In a crawler's tail, the tether's lead turns a corner in a small open well. The well needs a lid that keeps fingers, weed and stones off the lead and comes away for repairs.

Measured from the well's centre, on the tail's flat top:

- well 36 mm across by 20 mm lengthwise, corners R4;
- four M3 threads at (±22, ±8.5) mm, first figure across;
- a neighbouring bracket stands 14 mm ahead of the centre;
- screw heads flush, since ropes pass over the tail;
- the well floods and drains through its own hole, so no seal is wanted and no pressure acts on the lid;
- salt water; 150 a year.

With water on both sides the lid carries nothing but knocks, and the screws decide its thickness. An M3 countersunk head needs a cone 6.7 mm across and about 1.7 mm deep. In 3 mm sheet that leaves 1.3 mm of straight hole under the head.

The plate is 53 × 27 mm with R4 corners. It overlaps the well by 8.5 mm at the sides, where the screws are, and by 3.5 mm ahead and behind. Its front edge lies 13.5 mm from the centre, 0.5 mm short of the bracket, so it lifts straight off.

The lid stands 3 mm proud of the tail, and a square top edge would chafe the ropes that pass over it. That edge is therefore rounded to R0.5 all round, which still leaves 0.6 mm of flat beside the countersinks.

Aluminium 5052 sheet is laser cut, countersunk, rounded along its top edge and then anodised. It resists salt water, and being aluminium on aluminium it makes only a weak galvanic pair with the tail.

The part in CadQuery (millimetres):

```python
"""Tail cover."""

import cadquery as cq


def pairs(points):
    """Each point and its twin on the other side of x = 0."""
    return [(way * x, y) for x, y in points for way in (1, -1)]


TAIL_COVER_W, TAIL_COVER_L, TAIL_COVER_T, TAIL_COVER_EDGE_R = 53, 27, 3, 0.5  # ropes pass over the top edge
TAIL_COVER_SCREWS = pairs([(22, -8.5), (22, 8.5)])
CLEAR = {2: 2.4, 2.5: 2.9, 3: 3.4, 4: 4.5, 5: 5.5, 6: 6.6}


result = (
    cq.Workplane("XY")
    .box(TAIL_COVER_W, TAIL_COVER_L, TAIL_COVER_T, centered=(True, True, False))
    .edges("|Z")
    .fillet(4)
    .faces(">Z")
    .edges()
    .fillet(TAIL_COVER_EDGE_R)
    .faces(">Z")
    .workplane(origin=(0, 0, TAIL_COVER_T))
    .pushPoints(TAIL_COVER_SCREWS)
    .cskHole(CLEAR[3], 2.24 * 3, 90)
)
```
